Job: the sliding frame of a see-through shutter that closes a loading window while people stand in front of it.

Interfaces, from the window's lower edge and centre line:
- The window is 490 wide and 450 high, and must be covered.
- Side guides have slots 6.4 wide, whose floors are 629 apart.
- A lug 40 wide and 12 high is welded on, centred 275 to one side at height 470. An air cylinder lifts there with 188 N, through 470 mm at 300 mm/s.
- A 3 mm pane is taped to the rear, and a soft strip is fitted under the lower edge.

Limits:
- The closing shutter may press with 75 N in all. The air gives 32 N; pane, strip, lug and rod weigh 1.1 kg.
- A view of at least 400 x 350 stays clear.

Sixty are needed a year.

Weight decides this piece, because it adds to the force on a trapped hand. The air and the other parts use 32 + 11 = 43 N of the 75 N, which leaves 32 N for the frame.

I cut it by laser from 6 mm 6061 plate, 628 x 483. It weighs 2.1 kg, or 21 N, so the total is about 65 N. The same frame in steel would weigh 6.2 kg and bring the total above 100 N.

The plate runs directly in the slots with 0.4 of play, and with 0.5 at each side. It reaches 3 below the window and 30 above it.

The opening is 430 x 400. The border is 99 wide at the sides, which run in the guides, and 60 high at the top, where the lug is welded. Below it is only 23, enough for the pane's tape and the strip.

The model, in CadQuery:

```python
"""Shutter frame. Z = 0 is its own lower edge, 3 below the window's.

SHUTTER_Z and SHUTTER_LIGHT_Z are heights above the floor, where the window's lower edge is at 795.
"""

import cadquery as cq


def size_of(limits):
    return limits[1] - limits[0]


SHUTTER_W = 628
SHUTTER_Z = (792, 1275)
SHUTTER_T = 6
SHUTTER_LIGHT_W, SHUTTER_LIGHT_Z = 430, (815, 1215)


def block(width, zs, r):
    """A box between limits, its edges along Y rounded."""
    return (
        cq.Workplane("XY", origin=(0, 0, zs[0]))
        .box(width, SHUTTER_T, size_of(zs), centered=(True, True, False))
        .edges("|Y")
        .fillet(r)
    )


frame = block(SHUTTER_W, (0, size_of(SHUTTER_Z)), 4)
light = block(SHUTTER_LIGHT_W, [z - SHUTTER_Z[0] for z in SHUTTER_LIGHT_Z], 6)

result = frame.cut(light)
```
